- Finishes the inside edge of an incubator door's window: keeps steam and spills out of the door and presses the glass against its seat.
- Datum: the front, hidden face of the door's inner cover.
- The clear view is 400 mm square with 25 mm corner radius.
- The last pane is 420 mm square; its face lies 11.8 mm in front of the datum.
- The cover is 0.91 mm sheet with a 432.5 mm square opening, 41 mm corner radius. It is screwed down last and can hold the seal. The door's frame carries it only outside 574 mm square, with two screws a side; inside that its edge is free.
- Insulation in the door starts at 450 mm square.
- One side faces the chamber: up to 120 °C, damp, wiped with 70% ethanol.
- Yearly need: 600.

Silicone stands the heat and the ethanol, and one moulded ring has no corner joints to leak. It is pressed in a shut mould that parts at the flange.

The cover does the clamping. A 3 mm flange, 418 mm square outside, lies behind the cover's edge with nearly 4 mm of overlap. Two walls, also 3 mm thick, stand on the pane: the first round the view, the second under the cover's edge, 412 mm square inside and 418 mm outside. They are 13.3 mm tall in an 11.8 mm gap; the 1.5 mm over presses on the glass and takes up the stack's tolerance.

For this the cover must reach over the pane. With a 432.5 mm opening its edge lies 13 mm outside the first wall, and only a 3 mm web of silicone can join them. Such a web is nearly 80 times softer in bending than the wall is in compression, so the web bends and the wall is squeezed about 0.02 mm. Nothing stands behind the flange there either, so the seal can tip and let steam past. The cover's designer is therefore asked to shrink the opening to 410.5 mm square with 30 mm corners, and the seal is drawn to suit. Until that is done the seal must not be made: its 418 mm flange would pass straight through the 432.5 mm opening. The first wall stands at the edge of the view, or a groove behind the face would gather spills. The press stays light: the cover's free edge is 82 mm wide and held by only two screws a side, and the frame's sheet gives too, so the edge bows nearly the whole 1.5 mm and presses with only 0.01 to 0.02 N per mm, some 25 N round a pane that weighs 15 N. That presses the glass on its seat but won't surely stop steam, so a bead of silicone sealant goes between the first wall and the pane, and another between flange and cover. The bowed edge slopes, and leans on the flange's outer side. So the flange ends flush with the second wall: 3 mm more would put the push outside both walls and lift the first one off the pane. Even so the push falls on the outer half of the second wall, so the first bears next to nothing and depends on its sealant.

The face towards the chamber fills the cover's opening, 410 mm in 410.5, and stands 2.1 mm proud of it, with 2 mm rounded edges that wipe clean. Between the walls it is hollow, which keeps all sections between 3 and about 5 mm, so they cure evenly.

CAD program (OpenSCAD, mm):

```openscad
// Window seal. The door's inner cover lies on its flange, and its two walls stand on the last pane. z = 0 is the cover's hidden face, and z points to the pane.

$fn = 192;

SHEET = 1.21;
DOOR_D = 56;
WINDOW = 400;
WINDOW_R = 25;
SEAL_W = 5;  // the cover's opening must become WINDOW + 2 * SEAL_W + 0.5
PANE_T = 4;
SPACER_H = 17.5;
PANE_YS = [for (n = [1, 2]) SHEET + n * (SPACER_H + PANE_T)];

wall = 3;
proud = 3;
reach = DOOR_D - PANE_YS[1];
edge_r = 2;
lip_w = 7;
corner = WINDOW / 2 - WINDOW_R;  // centre of the round corners

// The seal's section: x from the corner's centre, y up.
module section() {
    // face towards the chamber, with its edges rounded
    intersection() {
        translate([WINDOW_R, -proud])
            square([SEAL_W, proud]);
        translate([WINDOW_R, -proud])
            offset(r = edge_r) offset(delta = -edge_r)
                square([SEAL_W, 2 * proud]);
    }
    // flange, behind the cover's edge
    translate([WINDOW_R + SEAL_W - wall, 0])
        square([lip_w, wall]);
    // walls: round the view, and under the cover's edge, flush with the flange
    for (x = [WINDOW_R, WINDOW_R + SEAL_W + lip_w - 2 * wall])
        translate([x, 0])
            square([wall, reach + 1.5]);
}

// A square band with round corners.
module frame() {
    for (a = [0, 90, 180, 270])
        rotate([0, 0, a])
            translate([corner, corner, 0]) {
                rotate_extrude(angle = 90)
                    section();
                rotate([90, 0, 0])
                    linear_extrude(2 * corner)
                        section();
            }
}

frame();
```
